- Rear wall of the cover over a robot's upright base motor and the cables beside it.
- Datum: the robot's vertical axis; x to the rear, y to the far side, z up from the cover's foot plate.
- Motor: 130 mm square, centred at (9.2, −87.5), top at z = 252.5.
- Cable bracket: reaches x = 75 and y = 33.
- The front wall, 1.5 mm sheet, ends at (40, −157) and (30, 36), measured on its outer face; this wall continues it.
- Top sheet: underside at z = 263. Foot, top and front are joined to this wall for good.
- The cover lifts off upward. No cable passes this side.
- Dust and splash, IP54; 400 needed yearly.

The wall has to go round three sides and meet the front wall's ends. I bend it as one U from 1.5 mm DC01 sheet, 263 mm high, with two bends. A full ring in one piece would close round the press brake's tool, so the cover is split here.

The long side stands at x = 78 outside. Its inner face at 76.5 clears the motor by 2.3 mm and the bracket by 1.5 mm. The returns lie at y = −157 and 36 and clear the motor by 3 mm and the bracket by 1.5 mm. They are 38 and 48 mm long, so both seams lie on flat runs, away from the bends, where they are easy to weld.

With no cables on this side the wall stays plain. It is powder-coated after welding.

CAD program (CadQuery, mm):

```python
"""Cover 1 back. Here z counts from the floor under the robot; the top of the cover's foot plate, the brief's z = 0, lies at 287.5."""

import cadquery as cq

SHEET = 1.5
BEND_R = 1.5
FRAME = 3
GASKET = 2.5
LEDGE_Z = (268, 282)
COVER_1_TOP = 552

COVER_1_ROOT = LEDGE_Z[1] + GASKET + FRAME
COVER_1_BACK = [(40, -157), (78, -157), (78, 36), (30, 36)]

(seam_x, front_y), (side_x, _), (_, back_y), (end_x, _) = COVER_1_BACK
outer_r = BEND_R + SHEET

result = (
    cq.Workplane("XY", origin=(0, 0, COVER_1_ROOT))
    .moveTo(seam_x, front_y)
    .lineTo(side_x - outer_r, front_y)
    .tangentArcPoint((outer_r, outer_r))
    .lineTo(side_x, back_y - outer_r)
    .tangentArcPoint((-outer_r, outer_r))
    .lineTo(end_x, back_y)
    .lineTo(end_x, back_y - SHEET)
    .lineTo(side_x - outer_r, back_y - SHEET)
    .tangentArcPoint((BEND_R, -BEND_R))
    .lineTo(side_x - SHEET, front_y + outer_r)
    .tangentArcPoint((-BEND_R, -BEND_R))
    .lineTo(seam_x, front_y + SHEET)
    .close()
    .extrude(COVER_1_TOP - SHEET - COVER_1_ROOT)
)
```
